Two three-axis motor drivers have to fit inside a robot's forearm, in a cage of two discs 32 mm apart. Four hexagon rods join the discs at x ±22, y ±12, and their corners reach in to x ±18.8. Each driver is 36 by 30 mm, weighs 25 g, and is held by M3 screws 14 mm either side of its centre. The drivers stand back to back with their long sides across the forearm, and need a mount between them that takes their heat. The lower disc offers M3 screws at x ±11.5. Two mounts are built a year.

One wall between the drivers can hold both and carry their heat to the lower disc. It is milled from 7075 plate, 8 mm thick, so the M3 screws that come up through the disc have metal all round them in its edge.

The wall is 36 mm wide, the drivers' own length. The drivers pass between the rods with 0.8 mm to spare on each side. It is 31 mm high, which covers the 30 mm drivers and stops 1 mm short of the upper disc. It is thus fixed at one end only, and the rods alone set the distance between the discs.

The drivers share two M3 holes tapped right through, one on each side, with a screw entering from each face. An 18 mm hole in the middle saves weight, and keeps clear of the edge threads and the driver screws.

The model, in OpenSCAD:

```openscad
// Cage web.

$fn = 96;

FOREARM = 196;
PITCH = 0.5;  // M3
TAP_DRILL = 2.5;
GEAR_LENGTH = 18;
DRIVER_LONG = 36;
FOREARM_YAW_FACE = -95;
WEB = 8;  // cross members that take screws in their edges
CAGE_THICK = 6;
CAGE_WEB_SCREWS = [-11.5, 11.5];
WRIST_FORK = 39;  // from the cage's end disc to the wrist axis

CAGE_TOP = FOREARM_YAW_FACE - GEAR_LENGTH;
CAGE_END = WRIST_FORK + CAGE_THICK - FOREARM;
CAGE_LONG = CAGE_TOP - CAGE_THICK - CAGE_END;

eps = 0.01;

function thread_depth(m) = 2 * m + 1;

// A blind tapped hole with the drill's run-out, going up from z = 0
module blind_thread(m) {
    depth = thread_depth(m);
    core = TAP_DRILL / 2;
    floor_z = depth + 3 * PITCH;
    rotate_extrude()
        polygon([[0, -eps], [m / 2, -eps], [m / 2, depth], [core, depth],
                 [core, floor_z], [0, floor_z + 0.6 * core]]);
}

// A hole through the wall, along y
module through_hole(d, x, z) {
    translate([x, 0, z])
        rotate([90, 0, 0])
            cylinder(d = d, h = WEB + 2 * eps, center = true);
}

// A wall that carries a driver on each face.
module card_web(long, at, bottom, top, screws) {
    difference() {
        translate([at[0] - long / 2, -WEB / 2, bottom])
            cube([long, WEB, top - bottom]);
        through_hole(18, at[0], at[1]);
        for (side = [-1, 1])
            through_hole(3, at[0] + side * (long / 2 - 4), at[1]);
        for (x = screws)
            translate([x, 0, bottom])
                blind_thread(3);
    }
}

card_web(DRIVER_LONG, [0, CAGE_LONG / 2], 0, CAGE_LONG - 1, CAGE_WEB_SCREWS);
```
